Between a cabinet's 1.52 mm steel floor and the 1.9 mm gland plate above it, a seal must keep out dust and hosed water (IP65) from -10 to 35 °C. Measured from their common centre, the floor opening is 280 x 90 mm and the plate 316 x 126 mm, both with 6 mm corners; ten M5 screws at (±149, ±54), (±50, ±54) and (±149, 0), driven from below into closed-end nuts on the plate, clamp it on brass spacers 8 mm across and 2.5 mm high. The yearly need is 2,000.

The spacers fix the closed gap at 2.5 mm, so the free thickness decides the seal. At 4 mm the squeeze is 1.5 / 4 = 38%. A 3 mm sheet would give only 17%, and 5 mm would give 50% and push harder on thin sheets whose screws are up to 100 mm apart. Soft closed-cell EPDM foam seals at low pressure and soaks up no water.

The ring fills the whole overlap, 18 mm wide. The ten holes are 8 mm, to fit round the spacers, and lie in the middle of the band. That leaves 5 mm of foam on both sides of each hole, so water at a screw still has foam between it and the inside; what creeps up the thread ends in the closed nut.

A steel-rule die cuts outline, opening and holes in one stroke. One piece has no joints to leak, at the price of the middle as offcut.

CAD program (FreeCAD, mm):

```python
"""Gland gasket."""

import FreeCAD as App
import Part
from FreeCAD import Vector

GLAND_W = 316
GLAND_H = 126
GLAND_R = 6
GLAND_LAP = 18
GASKET_T = 4
GASKET_STOP_D = 8
GLAND_SCREWS = [(x, y) for x in (-149, -50, 50, 149) for y in (-54, 54)] + [(-149, 0), (149, 0)]


def rounded_block(w, h, r, t):
    block = Part.makeBox(w, h, t, Vector(-w / 2, -h / 2, 0))
    corners = [e for e in block.Edges if e.BoundBox.ZLength > t / 2]
    return block.makeFillet(r, corners)


gasket = rounded_block(GLAND_W, GLAND_H, GLAND_R, GASKET_T)
window = rounded_block(GLAND_W - 2 * GLAND_LAP, GLAND_H - 2 * GLAND_LAP, GLAND_R, GASKET_T)
holes = [Part.makeCylinder(GASKET_STOP_D / 2, GASKET_T, Vector(x, y, 0)) for x, y in GLAND_SCREWS]
gasket = gasket.cut([window] + holes)

result = gasket
Part.show(result)
```
